A water pump's outlet valve needs a replaceable part for its poppet to shut on, clamped between the pump's head and the valve's body. Take the poppet's shut face as datum: it is flat, 7.35 mm across, with flutes cut in to a 5.6 mm circle. The body's taper, 72 degrees included, is 8 mm across 0.26 mm on the poppet's side of the datum and opens to 14.2 mm at 4 mm on the other side. The head's flat lapped floor lies at 10 mm, in a counterbore 16.2 mm across and 5 mm deep, with a 3.2 mm delivery hole; the head's weep hole vents the room round the part. The clamp is 50 to 80 kN. Water in the hole swings between nothing and 4,140 bar 60 times a minute, and both joints must hold it. We use 2,000 a year.

Both joints must outpress 414 MPa without a large wetted area. On the body's side I use a 70 degree cone in the 72 degree taper, so it bears first at its small end, 9 mm across, where an R1 edge runs into the flat face. On the head's side a bevel narrows the face to 10.5 mm. Wetted to its rim it lifts with 36 kN, under the least clamp of 50 kN, which presses it with 650 MPa.

The bore is 3.2 mm to match the delivery hole, with 0.15 mm chamfers at its mouths. In a 16 mm body its hoop stress swings by 414 × 26/24 = 449 MPa each stroke; the cone's squeeze offsets part of the tension.

I turn it from 440C bar, harden it to 56 HRC, grind the cone and faces, hone the bore and lap both ends. The 16 mm rim lies in the counterbore with 0.1 mm a side.

The part in CadQuery (millimetres):

```python
"""Seat. The small face, on which the poppet shuts, at z = 0."""

from math import radians, sin, tan
import cadquery as cq

PASSAGE_D = 3.2  # bore, the same as the head's delivery hole
TAPER_ANGLE = 72  # included; takes the seat's cone, and leads the poppet in
SEAL_D = 9  # the cone bears here first, and beds in over a band that widens with the clamp
SEAT_D = 16  # lies in a counterbore of the sealing head, 16.2 x 5
SEAT_L = 10
SEAT_ANGLE = TAPER_ANGLE - 2
SEAT_R = 1  # from the small face into the cone
SEAT_FACE_D = 10.5  # on the sealing head: narrow, so that it is clamped harder than the water presses
SEAT_BEVEL = 1  # along the axis
BORE_EDGE = 0.15  # chamfer at both mouths of the honed bore
SEAT_SLOPE = tan(radians(SEAT_ANGLE / 2))
SEAL_RISE = SEAT_R * (1 - sin(radians(SEAT_ANGLE / 2)))
SEAT_TIP_D = SEAL_D - 2 * SEAL_RISE * SEAT_SLOPE
SEAT_CONE_L = (SEAT_D - SEAT_TIP_D) / 2 / SEAT_SLOPE


def section(*points):
    """Half section of a turned shape, from (diameter, z) pairs."""
    return cq.Workplane("XZ").polyline([(d / 2, z) for d, z in points]).close()


mouth_d = PASSAGE_D + 2 * BORE_EDGE
seat = (
    section((PASSAGE_D, BORE_EDGE), (mouth_d, 0), (SEAT_TIP_D, 0), (SEAT_D, SEAT_CONE_L), (SEAT_D, SEAT_L - SEAT_BEVEL),
            (SEAT_FACE_D, SEAT_L), (mouth_d, SEAT_L), (PASSAGE_D, SEAT_L - BORE_EDGE))
    .revolve(360, (0, 0, 0), (0, 1, 0))
    .faces("<Z")
    .edges(cq.selectors.RadiusNthSelector(-1))
    .fillet(SEAT_R)
)

result = seat
```
